The shaft of a two-pole induction motor that turns a magnet carrier at about 3,200 rpm. Torque peaks at 0.36 N m, when the magnetic coupling slips. Measure everything from the shaft's rear end.

- 608 bearings (8 mm bore, 7 mm wide) at 0 to 7 mm and at 55.7 to 62.7 mm. The front one needs a shoulder behind it, under its 12.5 mm inner ring.
- Laminated rotor core: 11.5 mm bore, from 14.2 to 47.2 mm. It is fitted hot and must not creep. The motor's field passes through core and shaft alike.
- Carrier hub: 8 mm bore, from 62.7 to 72.2 mm, driven by a 2 x 2 x 6 mm parallel key. An M6 washer (1.6 mm) and lock nut (7 mm) clamp it against the front bearing.
- A fixed wall stands at 84.7 mm.

The air gap round the rotor is 0.35 mm, so the seats must run true.

Because the field crosses the shaft, it is ferritic stainless steel 430, which carries part of the flux. An austenitic grade would not. It is turned from bar, and the keyway is milled.

The core's seat is 11.525 mm, 0.025 mm over the bore. At 400 C the core's bore grows by about 0.05 mm, so it slides on and then grips. This diameter runs on to 55.7 mm, where its end is the shoulder for the front bearing.

Both bearing journals are 8.006 mm for a light press. Ahead of them the shaft drops to 7.988 mm, so the carrier slides on by hand. The keyway is 1.2 mm deep.

The 8 mm part stops at 71.7 mm, 0.5 mm inside the hub, so the nut clamps the hub and not the shaft's step. A 2 mm undercut of 4.6 mm diameter gives the M6 thread a run-out. The stud ends at 82.7 mm, 2 mm from the wall.

The part in build123d (millimetres):

```python
"""Shaft."""

from build123d import *

PLAY = 0.1
LEAD_IN = 0.5
CARRIER_HUB_L = 9.5
STACK_AT = -39
STACK_L = 38
ROTOR_BORE = 11.5
ROTOR_GRIP = 0.025
SEAT_Z = 13
BEARING_BORE = 8
BEARING_W = 7
JOURNAL_GRIP = 0.006
WAVE_H = 1.3
STUD_D, STUD_L, UNDERCUT_D, UNDERCUT_W = 6, 11, 4.6, 2  # M6
KEY_W = 2
KEY_L = 6
KEY_DEPTH = 1.2
FRONT_FRAME_AT, REAR_FRAME_AT = STACK_AT + STACK_L / 2, STACK_AT - STACK_L / 2
CARRIER_AT = FRONT_FRAME_AT + SEAT_Z
SHAFT_AT = REAR_FRAME_AT - SEAT_Z + WAVE_H
SHOULDER_Z = CARRIER_AT - BEARING_W - SHAFT_AT
STUD_Z = CARRIER_AT + CARRIER_HUB_L - 0.5 - SHAFT_AT
KEY_Z = CARRIER_AT + CARRIER_HUB_L / 2 - 0.5 - SHAFT_AT


def make_key():
    with BuildPart() as key:
        with BuildSketch(Plane.YZ):
            SlotOverall(KEY_L, KEY_W, rotation=90)
        extrude(amount=KEY_W)
    return key.part


journal = BEARING_BORE + JOURNAL_GRIP
steps = [(journal, BEARING_W), (ROTOR_BORE + ROTOR_GRIP, SHOULDER_Z), (journal, SHOULDER_Z + BEARING_W),
         (BEARING_BORE - 2 * JOURNAL_GRIP, STUD_Z), (UNDERCUT_D, STUD_Z + UNDERCUT_W), (STUD_D, STUD_Z + STUD_L)]
with BuildPart() as shaft:
    start = 0
    for diameter, end in steps:
        with BuildSketch(Plane.XY.offset(start)):
            Circle(diameter / 2)
        extrude(amount=end - start)
        start = end
    rims = shaft.edges().filter_by(GeomType.CIRCLE)
    step = rims.filter_by_position(Axis.Z, STUD_Z - PLAY, STUD_Z + PLAY).sort_by(SortBy.RADIUS)[-1]
    chamfer([rims.sort_by(Axis.Z)[0], rims.sort_by(Axis.Z)[-1], step, *rims.group_by(SortBy.RADIUS)[-1]], LEAD_IN)
    add(Pos(BEARING_BORE / 2 - KEY_DEPTH, 0, KEY_Z) * make_key(), mode=Mode.SUBTRACT)

result = shaft.part
```
